An unloading arm swings over a machine's cover to lay finished wire leads in a tray. It needs a pin that pushes aside any lead standing up in its way.

Measure down from the underside of the arm's hanger:

- The hanger has an M5 thread, 12 mm deep, opening downward. The nearest edge of its underside is 7 mm from the thread's axis.
- The cover's top is 65 mm below. The pin should reach close to it without touching.
- Between 33 and 40 mm down, a gripper finger opens to within 9.5 mm of the axis.
- The thread's axis is 151.5 mm from the arm's pivot. The drive can give 2.5 N m if the pin jams.

The air is dry and indoor, and the pin must not mark or snag insulation. One goes on each machine, 120 a year.

A jammed arm can press with 2.5 / 0.1515 = 16.5 N at the tip, so a slim pin is enough. It is 60 mm long below the hanger and clears the cover by 5 mm.

The upper 22 mm are 12 mm thick. This gives a broad shoulder against the hanger, inside its 7 mm edge. Below that the pin drops to 6 mm, which leaves 6.5 mm to the open finger; 12 mm all the way would leave 3.5 mm. Even without help from the shoulder, 16.5 N over 60 mm makes 184 MPa in the stud's 3.8 mm neck.

An M5 stud 8 mm long screws into the hanger, with a relief groove so that the shoulder seats fully. The pin is turned from C45 in two holdings: stud first, then the stepped end. The chamfered tip and nickel plating spare the insulation. The step, 43 mm above the cover, keeps a square edge; whether leads catch there is to be tested.

CAD program (OpenSCAD, mm):

```openscad
// Pusher pin.

$fn = 96;

d = 5;        // M5
pitch = 0.8;
tip = 8;
shoulder = 0;
edge = 0.5;   // chamfer at both ends

// Diameter and width of the groove in which the thread runs out
neck = d - 1.5 * pitch;
width = 2 * pitch;

head_d = 12;
head_end = -22;
pin_d = 6;
pin_end = -60;

// Revolves corners (diameter, position along the axis).
module turn(profile) {
    rotate_extrude()
        polygon([for (p = profile) [p[0] / 2, p[1]]]);
}

turn([
    [0, tip],
    [d - 2 * edge, tip],
    [d, tip - edge],
    [d, shoulder + width],
    [neck, shoulder + width],
    [neck, shoulder],
    [head_d, shoulder],
    [head_d, head_end],
    [pin_d, head_end],
    [pin_d, pin_end + edge],
    [pin_d - 2 * edge, pin_end],
    [0, pin_end]
]);
```
